- Frames a three-digit display in the front wall of a ball-throwing robot and carries its circuit board.
- Datum: a centre point on the wall's outer face; x across, y up, z outward.
- The wall is 2.5 mm thick. Its window spans x ±27.5, y -15 to +16 at the inner face, and opens 0.4 mm a side toward the outer face.
- Three digits, each 12.6 x 19 mm, stand at x = -15.7, 0 and 15.7, y = 4. Their faces are at z = 3.0.
- Their board, 54 x 30 mm, has its front at z = -5 and 2.4 mm holes at (±22, -10). It must come off from inside.
- A printed film, 70 x 34 x 0.3 mm, covers the front and should lie flush.
- The flat wall offers 100 x 56 mm.
- Load: a thumb's press. 4,000 a year.

Board, digits and film all hang on this frame, so one ABS moulding locates the lot. The frame is 76 x 40 x 3.4 mm and leaves at least 3.5 mm of land round the window, where it is bonded to the wall. A rim, 2 mm deep, enters the window with about 0.4 mm of play and centres it.

In front, a 0.3 mm recess takes the film flush. Its floor is at z = 3.1, just clear of the digits' faces. Each digit has its own opening with 0.3 mm round it, and the 2.5 mm bars between them support the film against a thumb.

Two bosses reach back to z = -5 and take 2.2 mm thread-forming screws from inside. Their pilot holes are 6.5 mm deep and stop 1.6 mm under the film, so no screw can lift it. Everything pulls along z, and the mould parts at the back face without slides.

The model, in build123d:

```python
"""Display bezel."""

import math
from build123d import *

def mirrored(*places):
    return [(side * x, y) for x, y in places for side in (-1, 1)]


THIN = 2
DRAFT = 1
FINE = 0.6
BOSS = 7
PILOT = 2.3
SMALL_BOSS = 5
SMALL_PILOT = 1.75
FILM = 0.3
BEZEL_T = 3.4
DISPLAY_BEZEL = (76, 40)
DISPLAY_FILM = (70, 34)
DISPLAY_WINDOW = (-27.5, 27.5, -15, 16)
DIGIT = (12.6, 19, 8)
DIGITS = [(k * 15.7, 4) for k in (-1, 0, 1)]
DISPLAY_DEPTH = 5
DISPLAY_HOLES = mirrored((22, -10))
CUT = Mode.SUBTRACT


def rect(x0, x1, y0, y1, r=0):
    with BuildSketch() as outline:
        with Locations(((x0 + x1) / 2, (y0 + y1) / 2)):
            Rectangle(x1 - x0, y1 - y0)
        if r:
            fillet(outline.vertices(), r)
    return outline.sketch


def centred(size, r=0, grow=0, at=(0, 0)):
    return rect(at[0] - size[0] / 2 - grow, at[0] + size[0] / 2 + grow, at[1] - size[1] / 2 - grow, at[1] + size[1] / 2 + grow, r)


def inset(box, by, r=0):
    return rect(box[0] + by, box[1] - by, box[2] + by, box[3] - by, r)


def pad(sketch, z0, z1, draft=DRAFT, mode=Mode.ADD, on=Plane.XY):
    """Extrudes the sketch from z0 to z1, narrowing by the draft."""
    way = on.z_dir * math.copysign(1, z1 - z0)
    faces = [on.offset(z0) * face for face in sketch.faces()]
    return extrude([face if face.normal_at().dot(way) > 0 else -face for face in faces], abs(z1 - z0), dir=way, taper=draft, mode=mode)


def posts(places, d, z0, z1, draft=DRAFT, mode=Mode.ADD, on=Plane.XY):
    """Round bosses, d across at z0, narrowing toward z1 by the draft."""
    high = abs(z1 - z0)
    planes = [Plane(on.from_local_coords((x, y, z0)), on.y_dir, on.z_dir * math.copysign(1, z1 - z0)) for x, y in places]
    tip = d / 2 - high * math.tan(math.radians(draft))
    add([Solid.make_cone(d / 2, tip, high, p) if draft else Solid.make_cylinder(d / 2, high, p) for p in planes], mode=mode)


def bores(places, d, z0, z1, draft=0, on=Plane.XY):
    posts(places, d, z0, z1, draft, CUT, on)


def pilots(places, z0, z1, small=False, on=Plane.XY):
    """Cored holes for thread-forming screws."""
    bores(places, (SMALL_PILOT if small else PILOT) + 0.1, z0, z1, FINE, on)


def screw_bosses(places, root, tip, depth=10, small=False, on=Plane.XY):
    """Bosses from a wall at root to tip, each with its pilot hole."""
    way = math.copysign(1, root - tip)
    posts(places, (SMALL_BOSS if small else BOSS) - 0.6, tip, root + way * 0.5, -FINE, on=on)
    pilots(places, tip, tip + way * depth, small, on)


def bezel(size, film, window, holes, depth):
    """A frame with a recess for its film, a rim that enters the wall's window, and bosses for its board, which comes off from inside."""
    with BuildPart() as frame:
        pad(centred(size, 1.5), 0, BEZEL_T, 3)
        fillet(frame.edges().group_by(Axis.Z)[-1], 0.8)
        pad(centred(film, 0.5, 0.2), BEZEL_T, BEZEL_T - FILM, 0, CUT)
        pad(inset(window, 0.2, 1), 0, -THIN, 3)
        pad(inset(window, 1.6, 0.5), -THIN, 0, 3, CUT)
        screw_bosses(holes, 0, -depth, 6.5, small=True)
    return frame.part


with BuildPart() as frame:
    add(bezel(DISPLAY_BEZEL, DISPLAY_FILM, DISPLAY_WINDOW, DISPLAY_HOLES, DISPLAY_DEPTH))
    for at in DIGITS:
        pad(centred(DIGIT, 0, 0.3, at), BEZEL_T - FILM, 0, DRAFT, CUT)

result = frame.part
```
